Two servo motors that drive a robot's wrist are mounted on this part, which is clamped between two cast flanges of 140 x 152 mm with 30 mm corners. From the flanges' centre, the motor axes lie 32.3 mm above and below. Each motor has a 50 mm pilot, 30 mm pulley, 8 mm flange and four 5.5 mm holes on a 70 mm circle, and takes M4 x 16 screws with 0.8 mm washers. It must shift at least 0.5 mm to tighten its belt, which pulls it sideways with up to 600 N. Eight M6 screws pass at ±60 mm across and ±17 and ±45 mm up, two 6 mm pins at ±60 mm, and four M4 screws into the wrist at ±60 and ±31 mm. The heads of these four lie in recesses of the other flange, 8 mm wide and 5 mm deep. A lead clip's bar, with M4 threads 28 and 15 mm up and 37 mm to one side, is screwed on from the wrist's side. Build rate: 400 a year.

The plate takes both motors and has its own four M4 screws to the wrist, so the motors can be fitted and their belts tightened before the second flange closes the joint. It is 6061 plate, laser cut, then drilled and tapped in a jig.

The 8 mm thickness suits the motor screws: 16 - 8 - 0.8 = 7.2 mm of thread engages, and no end sticks out toward the belts.

Each motor passes its pulley through a 52 mm hole. That leaves the 50 mm pilot 1 mm of play all round, while the M4 screws in 5.5 mm holes allow 0.75 mm each way for tightening. Friction then holds the motor: four screws at about 3 kN with a friction of 0.15 give 1.8 kN against the belt's 600 N.

The outline follows the flanges. The pin holes are 6.1 mm, because the pins align the castings and only pass through here.

The model, in build123d:

```python
"""Wrist plate. Its face toward the wrist lies on z = 0, the motors sit on the other, and y runs down from the flanges' centre."""

import math
from collections import namedtuple
from build123d import *

WAYS = {"+X": (1, 0, 0), "-X": (-1, 0, 0), "+Y": (0, 1, 0), "-Y": (0, -1, 0), "+Z": (0, 0, 1), "-Z": (0, 0, -1)}
CENTRE = [(0, 0)]
Holes = namedtuple("Holes", "plane points d depth kind sunk pitch", defaults=("drill", 0, None))
Seat = namedtuple("Seat", "plane d depth lead points", defaults=(0.5, CENTRE))
Motor = namedtuple("Motor", "frame flange pilot pilot_h pcd hole shaft shaft_l shoulder stator brake encoder plug plug_h")
Reducer = namedtuple("Reducer", "od flange pcd count screw body depth out out_d out_pcd out_count out_screw thread proud shaft")


def facing(way, x=0, y=0, z=0):
    """The plane through (x, y, z) that looks this way."""
    return Plane((x, y, z), x_dir=WAYS["+Y" if "X" in way else "+X"], z_dir=WAYS[way])


def polar(radius, angle):
    return radius * math.cos(math.radians(angle)), radius * math.sin(math.radians(angle))


def ring(pcd, count, start=0):
    return [polar(pcd / 2, start + 360 * k / count) for k in range(count)]


def grid(width, height):
    return [(sx * width / 2, sy * height / 2) for sx, sy in ((1, 1), (-1, 1), (-1, -1), (1, -1))]


def pair(pitch):
    return [(-pitch / 2, 0), (pitch / 2, 0)]


def motor_ring(motor):
    return ring(motor.pcd, 4, 45)


def floor_of(seat):
    return seat.plane.offset(-seat.depth)


CLEAR = {3: 3.4, 4: 4.5, 5: 5.5, 6: 6.6, 8: 9, 10: 11, 12: 13.5, 16: 18}
SLIP = 0.04  # off the diameter of a spigot
ELBOW_Z = 200
FOREARM_L = 795
SMALL_MOTOR = Motor(frame=60, flange=8, pilot=50, pilot_h=3, pcd=70, hole=5.5, shaft=14, shaft_l=30, shoulder=4,
                    stator=97, brake=32, encoder=23, plug=14, plug_h=8)
J4_GEAR_SET = Reducer(od=142, flange=4, pcd=132, count=12, screw=5, body=80, depth=0,
                      out=42, out_d=110, out_pcd=100, out_count=12, out_screw=5, thread=14, proud=0, shaft=48)  # hat type, size 32, with no bearing of its own
BARREL_X = (72, 187)
J4_BEARING = (130, 160, 15)  # crossed rollers: bore, outside, width
J4_NIP = 0.1  # that bearing's outer ring stands so far out of its seat
J4_BEARING_SEAT = Seat(facing("+X", BARREL_X[1], 0, ELBOW_Z), J4_BEARING[1] + SLIP, J4_BEARING[2] - J4_NIP)
J4_RECESS = Seat(floor_of(J4_BEARING_SEAT), 152, 29 + J4_NIP, 0)
J4_SEAT = Seat(floor_of(J4_RECESS), J4_GEAR_SET.od, 3)
J4_FACE = floor_of(J4_SEAT)
PLATE_T, PLATE_MOTOR_HOLE = 8, 52  # the motor slides on its screws to tighten the belt
HUB_T = 28
FOREARM_X = (J4_FACE.origin.X + J4_GEAR_SET.out + HUB_T - FOREARM_L, -183)
FLANGE_T = 12
WRIST_FLANGE = (140, 152, 30)
WRIST_SCREWS, WRIST_DOWELS, DOWEL = grid(120, 90) + grid(120, 34), pair(120), (6, 24)
WRIST_BOLTS = Holes(facing("+X", FOREARM_X[1]), WRIST_SCREWS, CLEAR[6], FLANGE_T + 5)
FOREARM_DOWELS = Holes(WRIST_BOLTS.plane, WRIST_DOWELS, DOWEL[0] + 0.1, FLANGE_T + 5)
HEAD_BACK = facing("-X", FOREARM_X[1] + PLATE_T)
WRIST_PLATE_SCREWS = Holes(HEAD_BACK, grid(120, 62), 4, FLANGE_T + 3, "tap")
CLIP_BAR_AT = (37, -21.5)
CLIP_BAR_SCREWS = Holes(facing("-Z"), [(0, -6.5), (0, 6.5)], 4, 11, "tap")
SHAFT_Y = 19
WRIST_CENTRES = 37.45
WRIST_MOTOR_Z = math.sqrt(WRIST_CENTRES**2 - SHAFT_Y**2)


def outline(corners, plane=Plane.XY):
    """A polygon; a corner with a third number is rounded to that radius."""
    flat = [corner[:2] for corner in corners]
    clockwise = sum(a[0] * b[1] - a[1] * b[0] for a, b in zip(flat, flat[1:] + flat[:1])) < 0
    with BuildSketch(plane) as shape:
        Polygon(*(flat[::-1] if clockwise else flat), align=None)
        for x, y, *radius in corners:
            if radius:
                fillet(shape.vertices().sort_by_distance((x, y, 0))[0], radius[0])
    return shape.sketch


def rounded(width, height, radius, plane=Plane.XY):
    return outline([(x, y, radius) for x, y in grid(width, height)], plane)


def pierce(d, points=CENTRE, plane=Plane.XY):
    """Holes right through."""
    with Locations(*[plane.location * Pos(x, y) for x, y in points]):
        Hole(d / 2)


def shifted(points, by):
    return [(x + by[0], y + by[1]) for x, y in points]


def wrist_motor_screws():
    return [point for side in (-1, 1) for point in shifted(motor_ring(SMALL_MOTOR), (0, side * WRIST_MOTOR_Z))]


def clip_bar_screws():
    return shifted(CLIP_BAR_SCREWS.points, CLIP_BAR_AT)


with BuildPart() as plate:
    extrude(rounded(*WRIST_FLANGE), PLATE_T)
    pierce(PLATE_MOTOR_HOLE, [(0, -WRIST_MOTOR_Z), (0, WRIST_MOTOR_Z)])
    pierce(CLEAR[6], WRIST_SCREWS)
    pierce(CLEAR[4], WRIST_PLATE_SCREWS.points + clip_bar_screws())
    pierce(FOREARM_DOWELS.d, WRIST_DOWELS)
    pierce(4, wrist_motor_screws())

result = plate.part
```
